The lever of a hand rivet gun turns 35° on this pin at every squeeze. From the outer face of one cheek as datum, the pin passes through 2.5 mm of sheet, a lever 19.5 mm wide with 2 mm walls, and the far cheek, whose outer face is at 25 mm; all holes are 8 mm. Beyond that come a washer 1.2 mm thick with an 8 mm bore, and a standard E-clip, 0.7 mm thick and 11 mm across, for a 5 mm groove. The user takes the pin out with a screwdriver to clean the tool. At proof load the lever pushes on it with 8.6 kN. Each side of the tool has about 4 mm to spare for whatever stands out. Quantity: 50,000 a year.

A head on one side and the clip on the other hold the pin, and prising off the clip frees it. The shank is 7.85 mm, easy to push out of the 8 mm holes.

It is loaded close to the cheeks. Shear is 4300/48 = 89 MPa. With 2.5 mm between the middles of cheek and lever wall, bending is 4300 x 2.5/47.5 = 226 MPa. Boron steel 23MnB4, hardened to 40 HRC, takes that easily and resists wear.

The full diameter runs 26.6 mm from the head: 25 mm of body, 1.2 mm of washer and 0.4 mm of play, so the washer sits on the full shank. Beyond it the end drops to 6 mm, which leaves only a shallow 5 mm groove to roll. The head is 12 mm across and 2.4 mm high, with a small radius beneath. All of this can be headed from wire.

The part in CadQuery (millimetres):

```python
"""Pivot pin."""

import cadquery as cq

BODY_WIDTH = 25
PLAY = 0.15
PIN_END_D, PIN_END = 6, 1.3
PIVOT_HOLE, PIN_HEAD_D, PIN_HEAD, END_PLAY = 8, 12, 2.4, 0.4
WASHER_THICK = 1.2
CLIP_GROOVE = 5
CLIP_THICK = 0.7
CLIP_SLOT = 0.75
PIN_R = (PIVOT_HOLE - PLAY) / 2
PIN_GRIP = BODY_WIDTH + WASHER_THICK + END_PLAY
PIN_LENGTH = PIN_GRIP + CLIP_THICK + PIN_END
PIN_SECTION = [(0, -PIN_HEAD), (PIN_HEAD_D / 2, -PIN_HEAD, 1), (PIN_HEAD_D / 2, 0, 0.3), (PIN_R, 0, 0.2),
               (PIN_R, PIN_GRIP, 0.3), (PIN_END_D / 2, PIN_GRIP), (PIN_END_D / 2, PIN_LENGTH, 0.4), (0, PIN_LENGTH)]


pin = (
    cq.Workplane("XZ")
    .polyline([corner[:2] for corner in PIN_SECTION])
    .close()
    .revolve(360, (0, 0, 0), (0, 1, 0))
)
for x, z, radius in [corner for corner in PIN_SECTION if len(corner) == 3]:
    pin = (
        pin.edges("%CIRCLE")
        .filter(lambda e: abs(e.radius() - x) < 1e-3 and abs(e.Center().z - z) < 1e-3)
        .fillet(radius)
    )

ring = (
    cq.Workplane("XY", origin=(0, 0, PIN_GRIP))
    .circle(PIN_HEAD_D / 2)
    .circle(CLIP_GROOVE / 2)
    .extrude(CLIP_SLOT)
)

result = pin.cut(ring)
```
